A warehouse robot raises its totes with a right-angle hollow-shaft gearhead on a 25 mm cross shaft, and this part keeps the gearhead from turning. The shaft runs 136 mm above the chassis floor plate in bearings of its own; the gearhead's face is 90 mm square, upright and square to the shaft, with four M8 threads on a 66 mm square round the flush 40 mm end of the hollow shaft, and its peak reaction is 116 N m, besides the 9.5 kg of gearhead and motor. Technicians must be able to lift shaft, gearhead and motor straight up as one unit once the screws are out; the place is dry and indoors, and 300 are needed a year.

Since the shaft has its own bearings, the bracket mainly has to take torque. A flat plate square to the shaft takes that in its own plane, where it is stiffest. I laser-cut it from 8 mm S235 and weld it to the floor plate, and it is powder coated with the frame.

It is 92 mm wide at the gearhead and spreads to 150 mm at the foot. Each of the four screws, 47 mm from the axis, takes about 620 N. A top screw's sideways share, 440 N at 33 mm, bends the 8 x 24 mm left beside the shaft's hole to about 19 MPa, so thickness isn't critical.

A 44 mm hole surrounds the hollow shaft's end. From it a 30 mm slot runs out through the top, so the 25 mm shaft can rise with 2.5 mm free on each side. The four 9 mm holes suit the M8 screws.

CAD program (CadQuery, mm):

```python
"""Lift bracket, drawn about the shaft's axis.

y points up, the foot stands on the floor plate at y = -136, and the gearhead bears on the face z = 0.
BASE_Z, FLOOR_Z and LIFT_Z are heights above the ground.
"""

import cadquery as cq


def corners(a, b, about=(0, 0)):
    return [(about[0] + i * a / 2, about[1] + j * b / 2) for i in (-1, 1) for j in (-1, 1)]


CLEAR = {3: 3.4, 4: 4.5, 5: 5.5, 6: 6.6, 8: 9, 10: 11, 12: 13.5, 14: 15.5}
BASE_Z = 31
BASE_T = 5
FLOOR_Z = BASE_Z + BASE_T
BRACKET_T = 8
LIFT_Z = 172
LIFT_SLOT = 30  # open at the top, so that shaft, gearhead and motor lift out as one
LIFT_HEAD = 90
LIFT_HEAD_BOLTS = corners(66, 66)


def symmetric(half):
    return [*half, *[(-x, y) for x, y in reversed(half)]]


result = (
    cq.Workplane("XY")
    .polyline(symmetric([(75, FLOOR_Z - LIFT_Z), (46, -46), (46, 46)]))
    .close()
    .extrude(BRACKET_T)
    .edges("|Z")
    .fillet(3)
    .faces(">Z")
    .workplane(origin=(0, 0, 0))
    .hole(44)
    .moveTo(0, LIFT_HEAD / 2)
    .rect(LIFT_SLOT, LIFT_HEAD)
    .cutThruAll()
    .pushPoints(LIFT_HEAD_BOLTS)
    .hole(CLEAR[8])
)
```
